This body joins a relief valve to a transformer tank and carries everything above it; 3,000 are needed a year, for outdoor use with hot oil. Heights count from the tank face. The tank has a 171.5 mm opening, six 1/2 in bolts on 235 mm with 12.7 mm grip, and needs a gasket groove 203.2 x 177.8 x 3.1 mm. A valve gasket lies at 75 mm, from 87.5 to 113 mm radius, under a ring with twelve M5 screws on 104 mm radius. Six M8 studs seat at 62 mm on 131 mm radius and pull up to 11 kN together. A drum, 286 mm outside and 1.5 mm thick, stands and turns at 50.8 mm; its seal fits a pocket of 147.4 mm radius up to 58 mm, and an M6 screw at 61.5 mm locks it. A duct sweeps past outside the drum, 78 mm up. Gas under the valve must be bled, and rain must drain.

The 12.7 mm bolt grip makes lugs that would trap porosity in a pressure die, so I choose a gravity die casting in A356 with side slides. The sealing faces and the drum's track are turned.

Six lugs with open 15.9 mm slots take the bolts; the underside between them is relieved by 4 mm. The neck is 97 mm in outside radius. At its top, two lands clamp the gasket inside and outside the screws, and a collar of 87.2 mm radius locates it.

The drum turns on a register of 141 mm radius, with 0.5 mm of play. A stud's boss backs the register where the lock screw presses, and a deep rib under the screw's boss bears the thrust. The rib is arched, so that a socket reaches the bleed screw behind it. A 4.5 mm sloping passage feeds that screw from the throat. Three notches drain the track into the tray, and a 3 mm hole drains the tray.

The model, in CadQuery:

```python
"""Base."""

import cadquery as cq
from math import atan2, cos, radians, sin, sqrt, tan

DRAFT, WALL_DRAFT = 2, 1  # die castings: bosses and ribs, long walls
BORE_R, BOLT_R, SLOT_W, BOLT_SEAT_R = 171.5 / 2, 235 / 2, 15.9, 102
GROOVE_RI, GROOVE_RO, GROOVE_DEPTH = 177.8 / 2, 203.2 / 2, 3.1
FLANGE_R, LUG_R, LUG_W, LUG_T, LUG_BLEND = 125, 135, 42, 12.7, 8
RELIEF_R, RELIEF_DEPTH = 106, 4  # the underside between the lugs
NECK_R, NECK_TOP = 97, 43.5
RIM_RO, RIM_BOTTOM, RIM_TOP, TRAY_Z = 154, 46.5, 58, 50.8
REGISTER_RI, REGISTER_TOP, REGISTER_LEAD, NOTCH_W = 136, 66, 1.8, 8  # the ring that the drum turns on; notches drain its track into the tray
STUD_Z, STUD_BOSS_D = 62, 18
SEAT_Z, SEAT_R, CHANNEL_RI, CHANNEL_RO, COLLAR_H = 75, 113, 96.5, 108, 6  # the gasket is clamped on two lands, inside and outside its screws
BLEED_X, BLEED_Z, BLEED_W, BLEED_DEPTH = 102, 32, 14, 13
PASSAGE_X, PASSAGE_D, PASSAGE_L, PASSAGE_TILT = 81.5, 4.5, 44, 10
LOCK_X = 159
LOCK_Z = 61.5
LOCK_W = 28
LOCK_TOP = 69.5
LOCK_RIB, LOCK_RIB_Z, SOCKET_WAY_D = (48, 13), 35, 24  # the rib arches over the way of the bleed screw's socket
WEEP_AT, WEEP_D = (-90, 90), 3  # drains the tray, so that no ice holds the valve's disc
SEAL_R = 90
BEAD_W = 5
BEAD_PLAY = 0.3
RING_SCREW_R = 104
RING_SCREWS = 12
RING_PAD_D = 9
RING_TAP = 12
STUD_R = 131
COVER_R = 151.4
COVER_T = 4
COVER_BEND = 4.5
SHEET, DRUM_R = 1.5, 143
DRUM_PLAY = 0.5
THROAT_R = BORE_R - SEAT_Z * tan(radians(WALL_DRAFT))
REGISTER_R, COLLAR_R = DRUM_R - SHEET - DRUM_PLAY, SEAL_R - BEAD_W / 2 - BEAD_PLAY
RIM_RI = COVER_R - COVER_T


def circle_of(radius, count, start=0):
    return [(radius * cos(radians(start + 360 * k / count)), radius * sin(radians(start + 360 * k / count))) for k in range(count)]


def lean(height, angle=DRAFT):
    return height * tan(radians(angle))


STUDS = circle_of(STUD_R, 6)
RING_HOLES = circle_of(RING_SCREW_R, RING_SCREWS, 180 / RING_SCREWS)
TRACK = [(RIM_RI, TRAY_Z), (RIM_RI, REGISTER_TOP + 2), (SEAT_R + 5, REGISTER_TOP + 2), (SEAT_R + 5, STUD_Z), (REGISTER_RI + 2, STUD_Z), (REGISTER_RI + 2, REGISTER_TOP),
         (REGISTER_R - REGISTER_LEAD, REGISTER_TOP), (REGISTER_R, REGISTER_TOP - REGISTER_LEAD), (REGISTER_R, TRAY_Z)]  # out of the base: seal pocket, stud seats and register


def turned(*profile):
    return cq.Workplane("XZ").polyline(profile).close().revolve(360, (0, 0, 0), (0, 1, 0))


def about_axis(body, angle):
    return body.rotate((0, 0, 0), (0, 0, 1), angle)


def flange_outline(z):
    """The edge of the flange at height z: six lugs, blended into the disc."""
    inset = lean(LUG_T - z)
    root, tip, side, blend = FLANGE_R - inset, LUG_R - inset, LUG_W / 2 - inset, LUG_BLEND + inset
    y = LUG_W / 2 + LUG_BLEND  # centre of the blend
    x = sqrt((FLANGE_R + LUG_BLEND) ** 2 - y ** 2)
    spread = atan2(y, x)
    middle = radians(135) - spread / 2
    flank = [(root * cos(spread), root * sin(spread)), (x + blend * cos(middle), y - blend * sin(middle)), (x, side), (sqrt(tip ** 2 - side ** 2), side)]
    lug = [(px, -py) for px, py in flank] + [(tip, 0)] + flank[::-1]
    lug += [(root * cos(radians(30)), root * sin(radians(30))), (root * cos(radians(60) - spread), root * sin(radians(60) - spread))]

    outline = cq.Workplane("XY", origin=(0, 0, z))
    for k in range(6):
        c, s = cos(radians(30 + 60 * k)), sin(radians(30 + 60 * k))
        p = [(px * c - py * s, px * s + py * c) for px, py in lug]
        if k == 0:
            outline = outline.moveTo(*p[0])
        outline = (
            outline.threePointArc(p[1], p[2])
            .lineTo(*p[3])
            .threePointArc(p[4], p[5])
            .lineTo(*p[6])
            .threePointArc(p[7], p[8])
            .threePointArc(p[9], p[10])
        )
    return outline.close().val()


def lock_rib_outline(x):
    """The section of the lock screw's rib at x, an arch that grows towards the neck."""
    grow = lean(LOCK_X - 1 - x, WALL_DRAFT)
    half, low, high = LOCK_RIB[0] / 2 + grow, LOCK_RIB_Z - grow, LOCK_RIB_Z + LOCK_RIB[1] + grow
    way = SOCKET_WAY_D / 2 - grow
    foot = sqrt(way ** 2 - (low - BLEED_Z) ** 2)
    return (
        cq.Workplane("YZ", origin=(x, 0, 0))
        .moveTo(foot, low)
        .lineTo(half, low)
        .lineTo(half, high)
        .lineTo(-half, high)
        .lineTo(-half, low)
        .lineTo(-foot, low)
        .threePointArc((0, BLEED_Z + way), (foot, low))
        .close()
        .val()
    )


# flange with its bolt slots
base = cq.Workplane(obj=cq.Solid.makeLoft([flange_outline(0), flange_outline(LUG_T)], True))
slot_w = SLOT_W + 2 * lean(LUG_T)
base = base.cut(
    cq.Workplane("XY")
    .polarArray(LUG_R, 30, 360, 6)
    .slot2D(2 * (LUG_R - BOLT_R) + slot_w, slot_w)
    .extrude(LUG_T, taper=DRAFT)
)

relief = turned((RELIEF_R - 2, -2), (LUG_R, -2), (LUG_R, RELIEF_DEPTH), (RELIEF_R + RELIEF_DEPTH, RELIEF_DEPTH))
pad = LUG_W / 2 + 1.5 * LUG_BLEND
pads = (
    cq.Workplane("YZ")
    .polyline([(-pad, RELIEF_DEPTH), (pad, RELIEF_DEPTH), (pad - 2 * RELIEF_DEPTH, -RELIEF_DEPTH), (2 * RELIEF_DEPTH - pad, -RELIEF_DEPTH)])
    .close()
    .extrude(1.5 * LUG_R, both=True)
)
for angle in (30, 90, 150):
    relief = relief.cut(about_axis(pads, angle))
base = base.cut(relief)

# neck, tray, rim, register and seat
deep, top = lean(SEAT_Z - TRAY_Z), SEAT_Z + COLLAR_H
profile = [
    (BORE_R - 3, LUG_T - 1), (BOLT_SEAT_R + 1, LUG_T - 1), (NECK_R, LUG_T + BOLT_SEAT_R - NECK_R), (NECK_R, NECK_TOP), (RIM_RO, RIM_BOTTOM),
    (RIM_RO - lean(RIM_TOP - RIM_BOTTOM), RIM_TOP), (RIM_RI - 1, RIM_TOP), (RIM_RI - 1.5, TRAY_Z + 2.5), (REGISTER_R + 1.5, TRAY_Z + 2.5),
    (REGISTER_R + 1, REGISTER_TOP + 1), (REGISTER_RI, REGISTER_TOP + 1), (REGISTER_RI - 0.6, TRAY_Z), (SEAT_R + deep, TRAY_Z), (SEAT_R, SEAT_Z),
    (CHANNEL_RO, SEAT_Z), (CHANNEL_RO - deep, TRAY_Z), (CHANNEL_RI + deep, TRAY_Z), (CHANNEL_RI, SEAT_Z), (COLLAR_R, SEAT_Z), (COLLAR_R, top),
    (BORE_R - 3, top),
]
section = (
    cq.Sketch()
    .polygon([*profile, profile[0]])
    .vertices(cq.selectors.BoxSelector((NECK_R - 0.01, 0, -1), (NECK_R + 0.01, RIM_TOP, 1)))
    .fillet(4)
    .reset()
    .vertices(cq.selectors.BoxSelector((NECK_R, TRAY_Z - 0.01, -1), (REGISTER_RI, TRAY_Z + 0.01, 1)))
    .fillet(1.5)
    .reset()
    .vertices(cq.selectors.BoxSelector((RIM_RI - 2, RIM_TOP - 0.01, -1), (RIM_RO, RIM_TOP + 0.01, 1)))
    .fillet(1.5)
    .reset()
)
base = base.union(cq.Workplane("XZ").placeSketch(section).revolve(360, (0, 0, 0), (0, 1, 0)))

# drain notches
notch_h = REGISTER_TOP + 2 - TRAY_Z
notch = (
    cq.Workplane("XY", origin=(REGISTER_RI + 2, 0, TRAY_Z))
    .rect(10, NOTCH_W)
    .workplane(offset=notch_h)
    .rect(10 + 2 * lean(notch_h), NOTCH_W + 2 * lean(notch_h))
    .loft(ruled=True)
)
for angle in (90, 210, 330):
    base = base.cut(about_axis(notch, angle))

# bosses of the studs, tied to the register
boss_h = STUD_Z + 2 - TRAY_Z
boss_r, boss_end = STUD_BOSS_D / 2 + lean(boss_h), 7 + lean(boss_h)
boss = (
    cq.Workplane("XY", origin=(STUD_R, 0, STUD_Z + 1 - boss_h))
    .moveTo(0, -boss_r)
    .lineTo(boss_end, -boss_r)
    .lineTo(boss_end, boss_r)
    .lineTo(0, boss_r)
    .threePointArc((-boss_r, 0), (0, -boss_r))
    .close()
    .extrude(boss_h, taper=DRAFT)
)
for k in range(6):
    base = base.union(about_axis(boss, 60 * k))

# ribs for the ring's screws
rib_h = SEAT_Z + 2 - TRAY_Z
base = base.union(
    cq.Workplane("XY", origin=(0, 0, SEAT_Z - rib_h))
    .polarArray((CHANNEL_RI + CHANNEL_RO) / 2, 180 / RING_SCREWS, 360, RING_SCREWS)
    .rect(CHANNEL_RO - CHANNEL_RI + 2 + 2 * lean(rib_h), RING_PAD_D + 1 + 2 * lean(rib_h))
    .extrude(rib_h, taper=DRAFT)
)

# boss of the lock screw
lock_boss = cq.Sketch().rect(LOCK_X + 1 - RIM_RI, LOCK_W).vertices().fillet(2).reset()
base = base.union(
    cq.Workplane("XY", origin=((LOCK_X + RIM_RI) / 2 + 1.2, 0, RIM_BOTTOM))
    .placeSketch(lock_boss)
    .extrude(LOCK_TOP - RIM_BOTTOM, taper=DRAFT)
)

# rib that bears its thrust
base = base.union(cq.Workplane(obj=cq.Solid.makeLoft([lock_rib_outline(NECK_R - 6), lock_rib_outline(LOCK_X - 1)], True)))

# boss of the bleed screw
base = base.union(
    cq.Workplane("YZ", origin=(BORE_R, 0, BLEED_Z))
    .circle(BLEED_W / 2 + lean(BLEED_X - BORE_R))
    .extrude(BLEED_X - BORE_R, taper=DRAFT)
)

base = base.cut(turned((0, -2), (BORE_R + lean(2, WALL_DRAFT), -2), (THROAT_R, SEAT_Z), (THROAT_R + 0.6, top), (0, top)))

# rib round the bleed passage
passage_h = SEAT_Z - (BLEED_Z - 4)
base = base.union(
    cq.Workplane("XY", origin=(PASSAGE_X + lean(passage_h, PASSAGE_TILT), 0, BLEED_Z - 4))
    .circle(PASSAGE_D / 2 + 2.8)
    .transformed(offset=(-lean(passage_h, PASSAGE_TILT), 0, passage_h))
    .circle(PASSAGE_D / 2 + 3.5)
    .loft(ruled=True)
)

base = base.cut(cq.Workplane("XY").circle(GROOVE_RO).circle(GROOVE_RI).extrude(GROOVE_DEPTH))

track = (
    cq.Sketch()
    .polygon([*TRACK, TRACK[0]])
    .vertices(cq.selectors.NearestToPointSelector((*TRACK[0], 0)))
    .fillet(COVER_BEND)
    .reset()
)
base = base.cut(cq.Workplane("XZ").placeSketch(track).revolve(360, (0, 0, 0), (0, 1, 0)))

base = (
    base.copyWorkplane(cq.Workplane("XY", origin=(0, 0, STUD_Z)))
    .pushPoints(STUDS)
    .hole(8, STUD_Z + 1 - NECK_TOP)  # M8
    .copyWorkplane(cq.Workplane("XY", origin=(0, 0, SEAT_Z)))
    .pushPoints(RING_HOLES)
    .hole(5, RING_TAP)  # M5
    .pushPoints(RING_HOLES)
    .hole(4.2, RING_TAP + 2)
    .pushPoints([WEEP_AT])
    .hole(WEEP_D)
)

# seat of the lock nut
base = base.cut(cq.Workplane("YZ", origin=(LOCK_X, 0, LOCK_Z)).rect(2 * LOCK_W, 2 * LOCK_W).extrude(5))
base = base.cut(cq.Workplane("YZ", origin=(RIM_RI - 2, 0, LOCK_Z)).circle(3).extrude(LOCK_X - RIM_RI + 2))  # M6

bleed = cq.Workplane("YZ", origin=(BLEED_X, 0, BLEED_Z))
base = base.cut(bleed.circle(3).extrude(-(BLEED_DEPTH - 2)))  # M6
base = base.cut(cq.Workplane("YZ", origin=(BLEED_X, 0, BLEED_Z)).circle(2.5).extrude(-BLEED_DEPTH))

tilt = radians(PASSAGE_TILT)
passage = cq.Plane(origin=(PASSAGE_X, 0, SEAT_Z), xDir=(0, 1, 0), normal=(-sin(tilt), 0, cos(tilt)))
base = base.cut(cq.Workplane(passage).circle(PASSAGE_D / 2).extrude(PASSAGE_L, both=True))

result = base
```
